To tighten a drive chain, a cross bolt through a hollow post has to be drawn forward by a nut on an M10 stud, and we need the part inside the post that links stud and bolt. The post is 50 mm square with 4 mm walls; the bolt's shank is 11 mm, crosses the post from side to side, and moves from 1.5 mm behind the post's centre to 5.5 mm ahead of it, while the stud leaves squarely through the front wall. Tightening the bolt afterwards must not crush the post, and if its clamping slips the chain and track can pull back with 26 kN; 600 a year, in a post that is open to rain.

A thick sleeve on the bolt does both jobs: it gives the stud a thread and it props the post's side walls apart.

It is 41.6 mm long in the post's nominal 42 mm, so that it drops in freely and the walls close on it after 0.4 mm. But a tube's walls may be 10% too thick or too thin, which puts the inside anywhere from 41.2 to 42.8 mm. A fixed 41.6 mm would not go into the narrowest post, and a fixed 40.8 mm would leave the walls of the widest 2 mm to close. So each batch of tube is measured before its sleeves are turned, their length is set 0.4 mm under the narrowest inside width, and they are kept with that batch. The bore is 11.2 mm for the 11 mm shank. The outside is 28 mm: with the bolt 5.5 mm forward, 21 - 5.5 - 14 = 1.5 mm remains to the front wall.

An M10 thread runs across the middle. The stud stops just short of the bolt and has about 8 mm of thread in the wall. Over a 9 mm cylinder of that length, 26 kN gives 26,000 / 226 = 115 MPa in shear.

It is turned from free-cutting steel, tapped across and zinc plated. Both ends have 1 mm chamfers.

The part in OpenSCAD (millimetres):

```openscad
// Chain puller. Lies on the cross bolt inside the post, and keeps the walls apart.
// With that bolt and the post's lower one eased, the nut on the stud draws the cross
// bolt forward and tightens the chain. Here z runs along the cross bolt from one end
// of the sleeve, and x along the stud

$fn = 96;

FITTED_D = 11;
TENSION_TUBE = [50, 50, 4];
PULLER_D = 28;

// Along z, with lead-in chamfers outside.
module ring(bore, d, length, lead) {
    rotate_extrude()
        polygon([
            [bore / 2, 0],
            [d / 2 - lead, 0],
            [d / 2, lead],
            [d / 2, length - lead],
            [d / 2 - lead, length],
            [bore / 2, length]
        ]);
}

POST_INSIDE = TENSION_TUBE[1] - 2 * TENSION_TUBE[2];  // nominal; for each batch of tube, put the narrowest measured width here
PULLER_L = POST_INSIDE - 0.4;

module puller_blank() {
    ring(FITTED_D + 0.2, PULLER_D, PULLER_L, 1);
}

module puller() {
    difference() {
        puller_blank();
        translate([0, 0, PULLER_L / 2])
            rotate([0, 90, 0])
                cylinder(d = 10, h = 2 * PULLER_D, center = true);
    }
}

puller();
```
